Design the block that holds one driving wheel of an indoor robot and lets it move up and down; 80 a year. Measure from the wheel's axis, at the face towards the motor. The axle runs in two 6804 bearings (20 x 32 x 7), and the wheel's mid-plane is 60 mm outboard of that face. Two upright 12 mm posts stand 62 mm before and behind the axis, 18 mm outboard, with flanged linear bearings LMK12LUU: 21 mm body, 51 mm long under the flange, four M4 screws on a 32 mm circle. A motor plate bears on the motor face, with M4 screws 33 mm fore and aft and 13 mm up and down. When parked, an 8 mm bolt reaches 8 mm under the block's rear end. There is 168 mm of room fore and aft, and 38 mm from the motor face to the axle's flange. The wheel carries up to 275 N.

The axle's bore and the posts' bores run at right angles and must stay true to each other, so this is one block of 6061-T6, milled, with the axle's seat bored and the two post seats reamed.

It is 51 mm high, the length of the linear bearings under their flanges, so they are held over their full length. At 160 mm long and 36 mm wide it leaves 7.5 mm of metal round the 21 mm seats, and a solid end for the parking bolt to bear on.

Both wheel bearings share one bore of 31.98 mm, a light press, which ends in a 2 mm lip on the wheel's side. The outer bearing sits against that lip, as near the wheel as it can. With the bearings' middles 20 mm apart, 275 N at the wheel puts 275 x 49.5 / 20 = 680 N on the outer one, against a static rating of about 2.3 kN. The bearing screws get M4 threads 12 mm deep, the motor plate's 10 mm.

CAD program (FreeCAD, mm):

```python
"""Wheel carrier. Its z axis is the axle; the motor side lies on z = 0, and -x is up on the robot."""

import FreeCAD as App
import Part
from FreeCAD import Vector

UP = Vector(0, 0, 1)
DOWN = Vector(0, 0, -1)
RIGHT = Vector(-1, 0, 0)
BOTH = (1, -1)
PITCH = {2: 0.4, 3: 0.5, 4: 0.7, 5: 0.8, 6: 1.0}  # ISO 261 coarse threads
LEAD_IN = 0.5
BEARING_PRESS = 0.02
CARRIER_X, CARRIER_L, CARRIER_H, CARRIER_LIP, CARRIER_CORNER, CARRIER_THREAD = (160, 196), 160, 51, 2, 1, 10
POST_Y = 62
BUSH_D = 21
BUSH_PCD = 32
BUSH_THREAD = 12
WHEEL_BEARING = (20, 32, 7, 23.8)
LIP_BORE = 29
MOTOR_BOLTS = (33, 13)


def corners(x, y):
    return [(i * x, j * y) for i in BOTH for j in BOTH]


def round_about(at, pcd):
    """Four points on a pitch circle about a bush, at 45 degrees."""
    return [at + App.Rotation(RIGHT, 45 + 90 * k).multVec(Vector(0, 0, pcd / 2)) for k in range(4)]


CARRIER_W = CARRIER_X[1] - CARRIER_X[0]


def holes(points, way, d, depth=14.0, start=-1.0):
    """Round holes whose mouths face the given way, from 'start' under each point down to 'depth'."""
    return [Part.makeCylinder(d / 2, depth - start, point - way * depth, way) for point in points]


def tapped(points, way, d, depth):
    """Blind tapped holes: the thread, then the tap drill three pitches further, and its point."""
    core, end = d - PITCH[d], depth + 3 * PITCH[d]
    tools = []
    for point in points:
        thread = Part.makeCylinder(d / 2, depth + 1, point + way, -way)
        drill = Part.makeCylinder(core / 2, end - depth, point - way * depth, -way)
        tip = Part.makeCone(core / 2, 0, 0.3 * core, point - way * end, -way)
        tools.append(thread.multiFuse([drill, tip]))
    return tools


def rims(part, *which):
    """The circular edges with these diameters and centres."""
    return [edge for edge in part.Edges if isinstance(edge.Curve, Part.Circle)
            and any(abs(2 * edge.Curve.Radius - d) < 0.01 and (edge.Curve.Center - centre).Length < 0.01
                    for d, centre in which)]


width, outside = CARRIER_W, WHEEL_BEARING[1] - BEARING_PRESS
bushes = [Vector(-CARRIER_H / 2, side * POST_Y, width / 2) for side in BOTH]

carrier = Part.makeBox(CARRIER_H, CARRIER_L, width, Vector(-CARRIER_H / 2, -CARRIER_L / 2, 0))
carrier = carrier.makeChamfer(CARRIER_CORNER, [edge for edge in carrier.Edges if abs(edge.BoundBox.ZLength - width) < 0.01])
carrier = carrier.cut(holes([Vector(0, 0, 0)], DOWN, outside, width - CARRIER_LIP))  # seat of two 6804 bearings
carrier = carrier.cut(holes([Vector(0, 0, width)], UP, LIP_BORE, width))
carrier = carrier.makeChamfer(LEAD_IN, rims(carrier, (outside, Vector(0, 0, 0))))
carrier = carrier.cut(holes(bushes, RIGHT, BUSH_D, CARRIER_H + 1))  # H7 seats of two LMK12LUU
carrier = carrier.makeChamfer(LEAD_IN, rims(carrier, *[(BUSH_D, bush) for bush in bushes]))
carrier = carrier.cut(tapped([at for bush in bushes for at in round_about(bush, BUSH_PCD)], RIGHT, 4, BUSH_THREAD))
carrier = carrier.cut(tapped([Vector(z, y, 0) for y, z in corners(*MOTOR_BOLTS)], DOWN, 4, CARRIER_THREAD))

result = carrier
Part.show(result)
```
